This shaft brings a belt's drive into the reducer that bends a robot's wrist. Positions are along its axis, from the forearm's middle plane outward:

- 14.5 to 19.5: ball bearing, bore 8, whose outer ring can slide 0.5 mm each way.
- 20 to 31: passes a 12 mm bore in the reducer's output, which turns at another speed.
- 37 to 45: the reducer's wave generator, bore 8, for a 2 x 2 x 6 key.
- 45 to 50: ball bearing, bore 8, held endwise in the carrier. It locates the shaft.
- 50 to 54: loose sleeve for a seal.
- 54 to 62: belt pulley, bore 8, same key. A washer with an M3 screw holds it.

Torque peaks at 0.5 N·m, speed at 5,000 rpm. The belt pulls with up to 100 N at 58.5, and thrust is 33 N. The reducer side is greased. 600 a year.

Everything from 37 outward goes on from the pulley's end, so that end is one straight 8 mm journal against a shoulder. The shaft stops at 61.5, half a millimetre inside the pulley. The end screw then clamps pulley, sleeve, bearing and wave generator together against the shoulder, and the bearing locates them all.

From 19.5 to 37 the shaft is 10.5 mm thick. That gives the inner bearing and the wave generator a shoulder and still clears the reducer's 12 mm bore by 0.75 mm all round.

The belt overhangs the outer bearing's middle by 11 mm. Its 100 N makes 1.1 N·m, or 22 MPa in 8 mm. At 0.5 N·m a key sees 125 N, about 29 MPa on the side of its 1.2 mm deep seat.

C45 bar is turned in a collet, the keyseats and the M3 thread are milled, and the journals are ground 0.004 to 0.008 mm over size, so that the bearings' inner rings cannot creep. A wheel cannot grind a sharp corner, and the radius it leaves at a plain shoulder can hold the inner bearing and the wave generator off theirs. So each journal has a relief at its shoulder, 1 mm wide and 0.1 mm deep, in which the wheel runs out. The outer one ends at 38, half a millimetre short of the keyseat. The belt's pull makes 0.76 N·m there, or 16 MPa in the 7.8 mm that is left.

The model, in build123d:

```python
"""Bend shaft."""

import math
from collections import namedtuple
from build123d import *

LEAD_IN = 0.5
TIGHT = 0.004
PITCH = {3: 0.5, 4: 0.7, 5: 0.8, 6: 1, 8: 1.25, 12: 1}  # pitch of each thread; that of M12 is fine
Turned = namedtuple("Turned", "start outside inside")
BEND_WALL = 14
RELIEF = (1, 0.1)  # the grinding relief of each journal at its shoulder: wide, deep
BEND_SHAFT = Turned(BEND_WALL + 0.5, [(8 + 2 * TIGHT, 19.5 - RELIEF[0]), (8 + 2 * TIGHT - 2 * RELIEF[1], 19.5), (10.5, 37),
                                      (8 + TIGHT - 2 * RELIEF[1], 37 + RELIEF[0]), (8 + TIGHT, 61.5)], [])  # its inner bearing slides in the wrist, 0.5 each way
KEY = (2, 6)
KEY_SINK = 1.2
OUTER_KEY = 57.5
INNER_KEY = 41.5
UP = (0, 0, 1)
REAR = (1, 0, 0)


def at_z(z, spots=((0, 0),)):
    return [Vector(s[0], s[1], z) for s in spots]


def facing(point, up):
    """The plane through a point that looks along up."""
    up = Vector(up).normalized()
    across = Vector(0, 1, 0) if abs(up.X) > 0.99 else Vector(1, 0, 0)
    return Plane(point, across - up * across.dot(up), up)


def cut_away(*bodies):
    add(list(bodies), mode=Mode.SUBTRACT)


def lathe_line(start, steps, inside=False):
    """The points (radius, z) along the steps of a turned piece, with a lead-in on each outer corner."""
    way, points = -1 if inside else 1, []
    for k, (diameter, end) in enumerate(steps):
        radius, begin = diameter / 2, steps[k - 1][1] if k else start
        for z, other, inward in ((begin, k - 1, 1), (end, k + 1, -1)):
            drop = way * (radius - steps[other][0] / 2) if 0 <= other < len(steps) else radius
            size = LEAD_IN if diameter > 20 and end - begin > 2 else 0.3
            broken = drop > size + 0.2 and radius > 0
            points += [(radius - way * size, z), (radius, z + inward * size)][::inward] if broken else [(radius, z)]
    return points


def turned(piece):
    bore = lathe_line(piece.start, piece.inside or [(0, piece.outside[-1][1])], inside=True)
    if piece.inside and not piece.inside[0][0]:
        bore = [(0, piece.start)] + bore[1:]
    with BuildPart() as body:
        with BuildSketch(Plane.XZ):
            Polygon(*lathe_line(piece.start, piece.outside), *bore[::-1], align=None)
        revolve(axis=Axis.Z)
    return body.part


Cut = namedtuple("Cut", "kind name up spots size depth cored fit walls through", defaults=(0, False, False, 0))


def tapped(name, up, spots, thread, depth):
    return Cut("tap", name, up, spots, thread, depth)


def slotted(name, up, spots, width, travel, depth):
    """Slots with round ends; travel is the vector from one end's centre to the other's."""
    return Cut("slot", name, up, spots, (width, Vector(travel)), depth)


def tap_drill(cut):
    """Diameter and depth of the hole under a thread or reamer."""
    if cut.kind == "ream":
        return cut.size - 0.2, max(cut.depth, cut.through) + 1
    return {8: 6.8}.get(cut.size, cut.size - PITCH[cut.size]), cut.depth + 2.5 * PITCH[cut.size]


def cutter(cut):
    """What one feature takes away, with its mouth at the origin."""
    with BuildPart() as tool:
        if cut.kind == "face":
            Box(*cut.size, cut.depth + 1, align=(Align.CENTER, Align.CENTER, Align.MIN))
        elif cut.kind == "slot":
            width, travel = cut.size[0], facing((0, 0, 0), cut.up).to_local_coords(cut.size[1])
            with BuildSketch():
                SlotCenterToCenter(travel.length, width, rotation=math.degrees(math.atan2(travel.Y, travel.X)))
            extrude(amount=-cut.depth)
        else:
            radius = cut.size / 2
            side = [(radius + LEAD_IN, 0), (radius, -LEAD_IN)] if cut.fit else [(radius, 0)]
            side.append((radius, -cut.depth))
            if cut.kind in ("tap", "ream"):
                core, deep = tap_drill(cut)
                side += [(core / 2, -cut.depth), (core / 2, -deep)]
            point = 0 if cut.kind in ("bore", "lead") else side[-1][0] / math.tan(math.radians(59))
            with BuildSketch(Plane.XZ):
                Polygon((0, 0), (0, side[-1][1] - point), *side[::-1], align=None)
            revolve(axis=Axis.Z)
    return tool.part


def machine(cuts):
    """Cuts the features from the part that is being built."""
    for cut in cuts:
        tool = cutter(cut)
        cut_away(*(facing(spot, cut.up).location * tool for spot in cut.spots))


def wrist_shaft_cuts(shaft, keys):
    diameter, end = shaft.outside[-1]
    return [slotted("keyseats", REAR, [Vector(diameter / 2, 0, z) for z in keys], KEY[0], (0, 0, KEY[1] - KEY[0]), KEY_SINK),
            tapped("end screw", UP, at_z(end), 3, 7.5)]


def bend_shaft_cuts():
    return wrist_shaft_cuts(BEND_SHAFT, [INNER_KEY, OUTER_KEY])


piece = BEND_SHAFT
cuts = bend_shaft_cuts()

with BuildPart() as part:
    add(turned(piece))
    machine(cuts)

result = part.part
```
